Under a drone's flat bottom plate, 14 mm above the ground, this part holds and shields a sensor board that lies against the plate, and it must keep 7 mm of ground clearance. From the middle of the plate, the board has two lens barrels of 9.36 mm diameter at x ±20.5, whose glass ends 5.2 mm below the plate, and an infrared sensor 9.5 mm ahead, 14 mm by 6 mm and 2.4 mm deep, which looks out through two filter panes of 10.96 × 10.96 × 0.8 mm side by side, their outer corners rounded to 5 mm. The plate has 2.2 mm holes at x ±32.5, with M2 nuts on top; dust and grass are to be expected, the maker's moulds fill walls down to 1 mm, and 2,000 are needed a year.

The lenses are the deepest parts and the first to touch grass or stones. Each therefore sits in a round barrel, 17.8 mm across, whose rim ends 6 mm below the plate: 0.8 mm deeper than the glass, with 8 mm left to the ground. Bores of 9.6 mm centre the lens barrels and leave room for glue. The 41 mm between them can differ by about 0.1 mm from housing to board. Bores of 9.4 mm, with 0.02 mm all round, allow only 0.04 mm of that, so the second barrel may not go in; 9.6 mm leaves 0.12 mm all round and allows 0.24 mm.

Between them the body is only 3.8 mm deep, with a slightly deeper pad in the middle. It is a PC-ABS moulding with 1.15 mm walls, open toward the plate, so the board drops in from behind and the mould needs no slides. A barrel hollowed only 2.65 mm deep, like the body, keeps a ring 2.35 to 3.35 mm thick round its bore, which sinks and can pull the bore out of round. Each ring therefore has a groove 1.4 mm wide, cored from behind along the barrel's outer wall. Its floor slopes with the rim, from 1.2 mm deep on the bore's side to 2 mm at the outer wall, which leaves 1 to 1.4 mm of plastic round it.

The two panes sit in openings parted by a 1 mm bar, inside a bezel 0.3 mm high. The openings are 11.2 mm square, which leaves 0.12 mm round each pane; 11 mm leaves 0.02 mm, too little for cut glass in a moulding.

An ear at each end, 2.4 mm thick, has a 2.2 mm hole for an M2 screw, which passes through the plate's hole into the nut on top. A rim 1 mm high stands round the screw's head.

The model, in FreeCAD:

```python
"""Vision housing. Z = 0 is the plate's underside, Z points down, and -Y is ahead."""

import math
import FreeCAD as App
import Part
from FreeCAD import Vector

M2_CLEAR = 2.2
SIDES = (1, -1)
VISION_SCREW_X, VISION_LENS_X, VISION_WINDOW_Y, VISION_EAR_T = 32.5, 20.5, -9.5, 2.4


def outline(corners, inset=0, height=0):
    """A wire through corners (u, v, radius) at height, drawn in by inset all round."""
    points = [Vector(u, v, height) for u, v, _ in corners]
    count = len(points)
    way = math.copysign(1, sum(a.cross(b).z for a, b in zip(points, points[1:] + points[:1])))
    ends = []
    for k, (_, _, radius) in enumerate(corners):
        come = (points[k] - points[k - 1]).normalize()
        go = (points[(k + 1) % count] - points[k]).normalize()
        turn = math.atan2(come.cross(go).z, come.dot(go))
        left = Vector(-come.y - go.y, come.x + go.x, 0).normalize()
        tip = points[k] + left * (way * inset / math.cos(turn / 2))
        radius = radius and max(radius - inset * way * math.copysign(1, turn), 0.2)
        reach, rise = radius * abs(math.tan(turn / 2)), radius * (1 / math.cos(turn / 2) - 1)
        ends.append((tip - come * reach, tip + left * math.copysign(rise, turn), tip + go * reach))
    edges = []
    for (start, middle, end), following in zip(ends, ends[1:] + ends[:1]):
        if (end - start).Length > 1e-6:
            edges.append(Part.Arc(start, middle, end).toShape())
        if (following[0] - end).Length > 1e-6:
            edges.append(Part.LineSegment(end, following[0]).toShape())
    return Part.Wire(edges)


def layers(corners, *levels):
    """A ruled loft through the outline at each (height, inset)."""
    return Part.makeLoft([outline(corners, inset, height) for height, inset in levels], True, True)


def drafted(corners, start, end, slope):
    """A loft from the outline at start to end, where the draft has drawn it in."""
    return layers(corners, (start, 0), (end, abs(end - start) * slope))


def oblong(u, v, width, height, radius=0):
    return [(u + a * width / 2, v + b * height / 2, radius) for a, b in ((1, -1), (1, 1), (-1, 1), (-1, -1))]


def both_sides(half):
    return half + [(-x, y, r) for x, y, r in reversed(half)]


def both_ends(half):
    return half + [(x, -y, r) for x, y, r in reversed(half)]


def section(*points):
    """A half section through (radius, height) or (radius, height, corner radius), to revolve about Z."""
    face = Part.Face(outline([(*p, 0)[:3] for p in points]))
    return face.rotated(Vector(0, 0, 0), Vector(1, 0, 0), 90)


VISION_SCREWS = [(s * VISION_SCREW_X, 0) for s in SIDES]
VISION_H = 3.8
VISION_BARREL_H = 6
VISION_BARREL_D = 17.8
VISION_BORE_D = 9.6
VISION_PANE = (11, 11, 0.8)
VISION_PANE_PLAY = 0.1  # added to the openings on every side


def vision_body(wall=0):
    plan = both_sides([(VISION_LENS_X, 7.6, 0), (VISION_LENS_X, -7.6, 0), (12.2, -17.2, 6)])
    body = layers(plan, (0, wall), (VISION_H - wall, wall + 0.4))
    pad = both_sides([(7.9, 0.2, 1.6), (7.9, 6, 3), (5.6, 10.6, 2)])
    parts = [layers(pad, (0, wall), (VISION_H + 0.8 - wall, wall + 0.4))]
    r, roof = VISION_BARREL_D / 2 - wall, VISION_H - wall
    if wall:
        # The room goes on into a groove along the barrel's wall, whose floor slopes with the rim
        rim = section((0, 0), (r, 0), (r - 0.4, roof), (r - 0.44, roof + 2), (r - 1.76, roof + 1.2), (r - 1.8, roof), (0, roof))
    else:
        rim = section((0, 0), (r, 0), (r - 0.6, VISION_BARREL_H, 0.5), (r - 1.8, VISION_BARREL_H), (r - 3, VISION_BARREL_H - 1), (0, VISION_BARREL_H - 1))
    barrel = rim.revolve(Vector(0, 0, 0), Vector(0, 0, 1), 360).translated(Vector(-VISION_LENS_X, 0, 0))
    parts += [barrel, barrel.rotated(Vector(0, 0, 0), Vector(0, 0, 1), 180)]
    if not wall:
        for s in SIDES:
            ear = both_ends([(s * 25, 7, 0), (s * (VISION_SCREW_X + 3.4), 2.2, 3)])
            # a rim stands round the screw's head
            recess = layers(ear, (VISION_EAR_T, 1.35), (VISION_EAR_T + 1, 1.25))
            parts.append(drafted(ear, 0, VISION_EAR_T + 1, slope=0.06).cut(recess))
        w, h, _ = VISION_PANE
        parts.append(drafted(oblong(0, VISION_WINDOW_Y, 2 * w + 3.6, h + 2.4, 6), VISION_H, VISION_H + 0.3, slope=0.4))  # bezel
    for part in parts:
        body = body.fuse(part)
    return body.removeSplitter()


def vision_pane(side, inset=0):
    w, h, _ = VISION_PANE
    corners = oblong(side * (w / 2 + 0.6), VISION_WINDOW_Y, w, h)
    return Part.Face(outline([(u, v, 5 if u * side > 1 else 0.3) for u, v, _ in corners], inset))


housing = vision_body().cut(vision_body(1.15))
for s in SIDES:
    housing = housing.cut(Part.makeCylinder(VISION_BORE_D / 2, VISION_BARREL_H + 2, Vector(s * VISION_LENS_X, 0, -1)))
for x, y in VISION_SCREWS:
    housing = housing.cut(Part.makeCylinder(M2_CLEAR / 2, VISION_BARREL_H + 2, Vector(x, y, -1)))
for s in SIDES:
    housing = housing.cut(vision_pane(s, -VISION_PANE_PLAY).extrude(Vector(0, 0, VISION_H + 0.5)))

result = housing
Part.show(result)
```
